This is the rocking lever between escape wheel and balance in a clock. Put the origin on its axis, with x toward the balance.

The escape wheel's axis is at x = -5.8 mm. Two 0.46 mm steel pins must stand 4.74 mm from that axis, 84° apart and symmetrical about x. The balance axis is at x = 8.88 mm. It carries a 0.46 mm impulse pin at radius 1.4 mm and, at the lever's level, a 1 mm staff. A 0.5 mm guard wire is soldered upright into the lever at x = 6.48 mm. Below the lever it bends toward the balance and ends at x = 7.95 mm, where the staff's 2.4 mm safety roller stops it if the lever drifts. A notch in that roller lets it pass when the impulse pin is in the fork.

The spindle is 1.216 mm, with a shoulder 2.5 mm above the front plate; the lever hangs below it. The escape wheel's top is at 1.5 mm, its 2.91 mm pinion stands above that up to 5.1 mm, and the balance's roller starts at 3 mm. The lever swings 6.6° each way, in any position of the clock, on under 0.01 N at the pins. One per clock, 20,000 a year.

With so little force to spare, the lever must be light and balanced, and its pins exactly placed. I stamp it from 0.4 mm brass C260, which leaves 0.6 mm above the escape wheel and 0.5 mm below the roller. The pin holes are shaved to 0.45 mm and the bore to 1.2 mm, so pins and spindle are pressed in without glue.

The pin holes fall at x = -2.28 and y = ±3.17 mm, each with about 0.37 mm of brass round it. A tail behind the axis balances the fork, so gravity doesn't favour one side. It ends 0.4 mm short of the escape wheel's pinion.

The fork's slot is 0.55 mm wide, which gives the impulse pin 0.09 mm of play. Horns flare at 40° from its mouth to guide the pin in when the lever has drifted off its stop. They clear the staff by about 0.2 mm at the closest point of the swing. The guard wire's hole is 0.55 mm, to leave room for solder.

The model, in OpenSCAD:

```openscad
// Lever. The tail poises the fork. Off its banking the guard stops it after 0.7 degrees, the horns after 0.8; the lock lasts 2.8.

$fn = 96;

function polar(r, angle) = r * [cos(angle), sin(angle)];
function bearing(a, b) = atan2(b.y - a.y, b.x - a.x);

ARBOR = 1.2;
PIN = 0.45;
MODULE = 0.3;
WHEEL_N = 60;
PINION_N = 7;
PALLET_R = 4.74;
PALLET_SPAN = 84;
LEVER_OFF = 5.8;
LEVER_T = 0.4;
IMPULSE_R = 1.4;
FORK_SLOT = 0.55;
HORN_ANGLE = 40;

function meshed(place, teeth, angle) = place + polar(MODULE * teeth / 2, angle);

CENTRE = [0, 0];
BALANCE = [-19.5, -2.8];
THIRD = meshed(CENTRE, WHEEL_N + PINION_N, 74.5);
FOURTH = meshed(THIRD, WHEEL_N + PINION_N, 155);
ESCAPE = meshed(FOURTH, WHEEL_N + PINION_N, 194);
LEVER_TURN = bearing(ESCAPE, BALANCE);
LEVER = ESCAPE + polar(LEVER_OFF, LEVER_TURN);
PALLETS = [for (s = [1, -1]) polar(PALLET_R, s * PALLET_SPAN / 2) - [LEVER_OFF, 0]];
FORK = norm(BALANCE - LEVER) - IMPULSE_R;
GUARD = [FORK - 1, 0];
GUARD_WIRE = 0.5;

tail = [-3.3, 0];
corner = [FORK + 0.22, FORK_SLOT / 2];
tip = corner + polar(0.55, HORN_ANGLE);
horn = [
    corner,
    tip,
    tip + polar(0.45, HORN_ANGLE + 90),
    GUARD + [-0.3, 0.6],
    GUARD + [-1, 0.4],
    [0, 0.4],
];
fork = concat(horn, [for (i = [len(horn) - 1 : -1 : 0]) [horn[i].x, -horn[i].y]]);

module slot(length, width) {
    hull()
        for (s = [-1, 1])
            translate([s * (length - width) / 2, 0])
                circle(d = width);
}

linear_extrude(LEVER_T)
    difference() {
        union() {
            offset(r = 0.6)
                polygon([PALLETS[0], tail, PALLETS[1], CENTRE]);
            circle(r = 1.2);
            polygon(fork);
        }
        translate([FORK + 0.7, 0])
            slot(2.1, FORK_SLOT);
        translate(CENTRE)
            circle(d = ARBOR);
        for (p = PALLETS)
            translate(p)
                circle(d = PIN);
        translate(GUARD)
            circle(d = GUARD_WIRE + 0.05);
    }
```
